- Holds the fixed ends of two lifting chains on a forklift's ram.
- Datum: ram axis, x to the rear.
- The ram's steel barrel is 76 mm outside and passes through.
- Chain bolts, M16, stand at (58, ±62.5). Each pulls up with 10.3 kN at relief pressure.
- Behind is a cross bar, x 90 to 105, with its top just below; it has M8 threads at (97.5, ±30). It may steady the piece but not carry the chains.
- Two lugs on the carriage pass up and down in front. Each fills x below -35, |y| from 32 to 93, with its corner rounded 22.
- Rear limit: x = 122.
- 40 a year. Plate over 15 mm is plasma-cut here.

Both chains pull up 58 mm behind the barrel's axis, 20.6 kN together. The barrel is the strongest thing near, so the plate is threaded over it and welded round it. The cross bar takes only two M8 screws.

I use 20 mm S355. Each bolt stands 47 mm outside the barrel, and the section that carries it there is about 73 mm wide: 10.3 kN × 47 / 4,900 mm³ = 99 MPa.

At 20 mm it is plasma-cut, and that edge is too rough for a close fit. The bore is therefore cut small and milled to 76.4, which leaves 0.2 mm all round the barrel for an even seam.

In front the plate shrinks to a rounded collar about 12 mm wide. Its 48 mm corners pass the carriage lugs with about 6 mm to spare, where square ones would hit them. The chain holes are 17.5 mm, and the screw holes 9 mm. All four are narrower than the plate is thick, too small for plasma, so they are drilled.

The part in build123d (millimetres):

```python
"""Anchor plate. Welded to the ram's barrel, which takes the chains' pull; the two screws only steady it.

The ram's axis stands at x = 115 here, and z = 0 is the plate's underside.
"""

import math
from build123d import *

Z = Vector(0, 0, 1)
CUT = Mode.SUBTRACT
SIDES = (-1, 1)  # near, far
CLEAR = {3: 3.4, 4: 4.5, 5: 5.5, 6: 6.6, 8: 9, 10: 11, 12: 13.5, 16: 17.5}  # ISO 273 medium
MAST_X = 115
INNER_FOOT = 150
RAM_STROKE = 770
TIE_T = 15
TIE_BACK = 220
CHAIN_R = 58
CHAIN_Y = 62.5
SHEAVE_LOW = 1250
CHAIN_LUG_T = 20


def plan(z):
    """Sketch plane at height z: points are (x, y), and it extrudes upward."""
    return Plane.XY.offset(z)


def outline(points):
    """A closed sketch through corners (u, v) or (u, v, radius)."""
    corners, path = [Vector(p[0], p[1]) for p in points], []
    for k, (corner, p) in enumerate(zip(corners, points)):
        if len(p) < 3 or not p[2]:
            path.append((corner,))
            continue
        a, b = (corners[k - 1] - corner).normalized(), (corners[(k + 1) % len(corners)] - corner).normalized()
        half = math.radians(a.get_angle(b)) / 2
        path.append((corner + a * (p[2] / math.tan(half)), corner + (a + b).normalized() * (p[2] / math.sin(half) - p[2]), corner + b * (p[2] / math.tan(half))))
    edges = []
    for here, after in zip(path, path[1:] + path[:1]):
        edges += [Edge.make_three_point_arc(*here)] if len(here) > 1 else []
        edges += [Edge.make_line(here[-1], after[0])] if (after[0] - here[-1]).length > 1e-6 else []
    return Face(Wire(edges))


def slab(plane, points, depth, mode=Mode.ADD):
    """Extrudes a sketch along its plane's normal."""
    extrude(plane * outline(points), depth, dir=plane.z_dir, mode=mode)


def pegs(points, along, d, length, mode=Mode.ADD):
    with Locations(*[Plane(p, z_dir=along) for p in points]):
        Cylinder(d / 2, length, align=(Align.CENTER, Align.CENTER, Align.MIN), mode=mode)


def holes(points, along, d, depth):
    pegs(points, along, d, depth, CUT)


def mirrored(half):
    """An outline that is symmetric about v = 0, from its corners on one side."""
    return half + [(p[0], -p[1], *p[2:]) for p in half[::-1]]


CAP = {4: (7, 3), 5: (8.5, 4), 6: (10, 5), 8: (13, 6), 10: (16, 8), 12: (18, 10)}  # ISO 4762: head, key
ANCHOR_SCREWS = [(TIE_BACK - TIE_T / 2, s * 30) for s in SIDES]
GUIDE_SOCKET = 8
GUIDE_RECESS = 2  # the guide lands on its rim, so that oil still reaches the plunger's whole area
COLLAR_H, GLAND_L, GLAND_THREAD_Z, ROD_SEAL_H = 49, 36.5, -14, 7
GLAND_LAND, GLAND_GROOVE, BACK_UP_T = 4, 5.5, 1.3  # ISO 3601-2 groove for an O-ring and, on its dry side, a back-up ring; the gap behind them is 0.05
RAM_LEAD_IN = (1.3, 4)  # the seals go on over an 18 degree cone, ISO 5597


class Ram:
    """A plunger cylinder: welded foot, barrel and collar, screwed gland over a stop tube, bronze guide spigoted on the plunger. Inside.

    The foot's bevel takes the seam, which is dressed flush.
    """

    def __init__(self, rod, tube, wall, head, thread, screw, foot_z, foot_h, top, stroke, rod_top, lead_in):
        self.rod, self.tube, self.wall, self.thread, self.screw, self.foot_z, self.foot_h = rod, tube, wall, thread, screw, foot_z, foot_h
        bore, r, t = tube / 2 - wall, rod / 2, thread / 2
        self.barrel_z, self.collar_z, self.gland_z = foot_z + foot_h, top - 15 - COLLAR_H, top - 15
        self.guide_z, self.guide_h = self.barrel_z + 10, 40
        self.rod_z = self.guide_z + self.guide_h - GUIDE_SOCKET
        self.rod_l = rod_top - self.rod_z
        sleeve = min(self.collar_z - self.guide_z - self.guide_h - stroke, 40)
        self.foot = ((0, 0), (tube / 2 - 1, 0), (tube / 2, 1), (tube / 2, foot_h - 5), (bore + 1, foot_h), (bore - 0.15, foot_h), (bore - 0.15, foot_h + 9), (bore - 1.15, foot_h + 10), (0, foot_h + 10))
        self.collar = ((tube / 2 + 0.6, -8), (head / 2 - 1, -8), (head / 2, -7), (head / 2, COLLAR_H), (t + 1.3, COLLAR_H), (t + 0.5, COLLAR_H - 2), (t + 0.5, 36), (t, 36), (t, 18), (t + 0.5, 18), (t + 0.5, 8),
                       (bore + 0.1, 8), (bore + 0.1, 0), (tube / 2 + 0.15, 0), (tube / 2 + 0.15, -7.5))
        self.stop_tube = ((r + 1, -sleeve), (bore - 1.15, -sleeve), (bore - 0.15, 1 - sleeve), (bore - 0.15, 8), (t - 1.5, 8), (t - 1.5, 12.4), (r + 1, 12.4))
        floor, land, low = t - 1.9, t + 0.45, -GLAND_LAND - GLAND_GROOVE
        self.gland = ((r + 4, -GLAND_L), (t - 1.5, -GLAND_L), (t, 1.5 - GLAND_L), (t, GLAND_THREAD_Z), (floor, GLAND_THREAD_Z), (floor, low - 2), (land, low - 2), (land, low), (floor, low), (floor, -GLAND_LAND),
                      (land, -GLAND_LAND), (land, 0), (head / 2, 0), (head / 2, 14), (head / 2 - 1, 15), (r + 4, 15), (r + 4, 9), (r + 0.05, 9), (r + 0.05, ROD_SEAL_H - GLAND_L), (r + 4, ROD_SEAL_H - GLAND_L))
        self.back_up = (2 * floor, thread + 1, BACK_UP_T)
        sink = CAP[screw][0] / 2 + 1
        high, seat = self.guide_h, self.guide_h - GUIDE_SOCKET
        self.guide = ((r, 0), (bore - 1.15, 0), (bore - 0.15, 1), (bore - 0.15, high - 0.5), (bore - 0.65, high), (r + 0.42, high), (r + 0.02, high - 0.4), (r + 0.02, seat),
                      (CLEAR[screw] / 2, seat), (CLEAR[screw] / 2, 16), (sink, 16), (sink, GUIDE_RECESS), (r, GUIDE_RECESS))
        self.plunger = ((0, 0), (r, 0), (r, self.rod_l - lead_in[1]), (r - lead_in[0], self.rod_l), (0, self.rod_l))
        self.head, self.guide_d, self.spanner = head, 2 * bore - 0.3, (head + rod + 8) / 2


RAM = Ram(50, 76, 8, 85, 70, 12, INNER_FOOT, 58, 1115, RAM_STROKE, SHEAVE_LOW - 45, RAM_LEAD_IN)
ANCHOR_BORE = RAM.tube + 0.4
bore = ANCHOR_BORE

with BuildPart() as p:
    slab(plan(0), mirrored([(TIE_BACK + 12, 85, 15), (MAST_X + 35, 85, 15), (MAST_X + 20, 50), (MAST_X - 50, 50, 48)]), CHAIN_LUG_T)
    holes([(MAST_X, 0, 0)], Z, bore, CHAIN_LUG_T)
    holes([(MAST_X + CHAIN_R, s * CHAIN_Y, 0) for s in SIDES], Z, CLEAR[16], CHAIN_LUG_T)
    holes([(x, y, 0) for x, y in ANCHOR_SCREWS], Z, CLEAR[8], CHAIN_LUG_T)

result = p.part
```
